Two uprights of a robot's tower need tying together so that the frame doesn't rack sideways. They are steel tubes, 20 mm wide, 30 mm deep and 2 mm thick, with centres 55 mm either side of the frame's middle. That leaves 90 mm between their facing sides.

Your part bridges that gap, level, centred on the uprights' depth. It occurs at two heights in each of two frames: 8,000 pieces a year.

A push on the robot's head bends it in the upright plane by up to 40 N m at each end. Cables run close in front of and behind it. The nearest passes inside the uprights' 30 mm depth, its edge 11.5 mm in front of the middle, so your part must stay within 11 mm of that middle. The tower is indoors, behind covers.

The same 20 x 30 x 2 tube as the uprights does the work, so the frame needs only one stock. It lies with its 30 mm side upright, where the racking load bends it: the section modulus is about 1,340 mm³, and 40 N m gives 30 MPa.

That way round it is only 20 mm deep against the uprights' 30. This leaves 5 mm in front and behind for the weld fillets, and the bar's faces lie 10 mm from the middle, 1.5 mm clear of the nearest cable.

The piece is sawn square to 90 mm in S235, which welds well. Welding closes both ends, so a 4 mm hole lets the hot air out. It sits at mid length in one narrow side, where racking bends the bar least, and is turned downward. The finished frame is powder coated as a whole.

CAD program (build123d, mm):

```python
"""Crossbar. Drawn on end: its length runs along z from one end, and -y points down once it is fitted."""

import math
from build123d import *

Y = Vector(0, 1, 0)
ON_FACE = (Align.CENTER, Align.CENTER, Align.MIN)


def tan(a):
    return math.tan(math.radians(a))


RAIL_X = 55
TUBE = (20, 30)
TUBE_WALL = 2


def facing(at, way):
    """A place whose z points that way."""
    return Plane(at, z_dir=way).location


def pin(at, way, d, length, draft=0):
    """A round pin from a point, widening by its draft."""
    with BuildPart() as body:
        with Locations(facing(at, way)):
            if draft:
                Cone(d / 2, d / 2 + length * tan(draft), length, align=ON_FACE)
            else:
                Cylinder(d / 2, length, align=ON_FACE)
    return body.part


CROSSBAR_L = 2 * RAIL_X - TUBE[0]
TUBE_R = 3
VENT_D = 4  # lets the air out in welding


def tube(length):
    with BuildPart() as part:
        with BuildSketch():
            RectangleRounded(*TUBE, TUBE_R)
            RectangleRounded(*[v - 2 * TUBE_WALL for v in TUBE], TUBE_R - TUBE_WALL, mode=Mode.SUBTRACT)
        extrude(amount=length)
    return part.part


with BuildPart() as crossbar:
    add(tube(CROSSBAR_L))
    add(pin((0, 0, CROSSBAR_L / 2), -Y, VENT_D, TUBE[1]), mode=Mode.SUBTRACT)

result = crossbar.part
```
